When a slewing robot is set up, someone must see at a glance that its frame stands near zero. This fixed pointer on the base shows it, 600 times a year.

- It stands in a reamed hole, 20 mm in diameter and 32 mm deep, in a machined face 64 mm across.
- The moving mark is a round cast boss under the frame, about 23 mm across at its lower end, which passes 109 mm above that face. The pointer must come close to it without touching.
- It carries no load, but gets knocked by boots and pallets, and is hosed down.
- It must never work loose or need adjusting.

Nothing here needs adjusting, so a press fit does without screws. The shank is 20.04 mm in diameter, 0.04 mm over its hole, and 28 mm long, which leaves 4 mm free at the bottom.

A collar 56 mm across and 8 mm high seats on the machined face and sets the height. Above it the body tapers to 22 mm, thick at the root where a knock bends it most. The tip is nearly as wide as the mark, so the eye compares two edges that should line up. It ends 106 mm above the face, 3 mm under the mark.

I turn it from C45 bar, shank first and then the cone, and blacken it.

CAD program (build123d, mm):

```python
"""Zero pin."""

import math
from collections import namedtuple
from functools import cache
from build123d import *

Eye = namedtuple("Eye", "x y r")
PRESS = 0.04


def outline(corners):
    """The face inside a list of corners and eyes."""
    centres, wraps = [Vector(c[0], c[1]) for c in corners], [c.r if isinstance(c, Eye) else 0 for c in corners]
    sides = []
    for k in range(len(corners)):
        following = (k + 1) % len(corners)
        span = centres[following] - centres[k]
        out = span.normalized().rotate(Axis.Z, -math.degrees(math.acos((wraps[k] - wraps[following]) / span.length)))
        sides.append((centres[k] + out * wraps[k], centres[following] + out * wraps[following]))
    turns = []
    for k, corner in enumerate(corners):
        before, after = ((b - a).normalized() for a, b in (sides[k - 1], sides[k]))
        outward = (before - after).normalized() if (before - after).length > 1e-9 else before
        if isinstance(corner, Eye):
            turns.append([sides[k - 1][1], centres[k] + outward * corner.r, sides[k][0]])
        elif len(corner) == 3:
            half = math.radians(before.get_angle(after)) / 2
            leg = corner[2] * math.tan(half)
            turns.append([centres[k] - before * leg, centres[k] - outward * corner[2] * (1 / math.cos(half) - 1), centres[k] + after * leg])
        else:
            turns.append([centres[k]])
    with BuildSketch() as sketch:
        with BuildLine():
            for k, turn in enumerate(turns):
                Line(turns[k - 1][-1], turn[0])
                if len(turn) == 3:
                    ThreePointArc(*turn)
        make_face()
    face = sketch.face()
    return face if face.normal_at().Z > 0 else -face


def turned(profile):
    """A profile of (radius, z) turned about z."""
    with BuildPart() as solid:
        revolve(Plane.XZ * outline(profile), Axis.Z)
    return solid.part


ZERO_CONE = [(0, -28), (9.5, -28), (10 + PRESS / 2, -27), (10 + PRESS / 2, 0), (28, 0), (28, 8), (11, 96), (11, 105), (10, 106), (0, 106)]


@cache
def make_zero_pin():
    return turned(ZERO_CONE)


result = make_zero_pin()
```
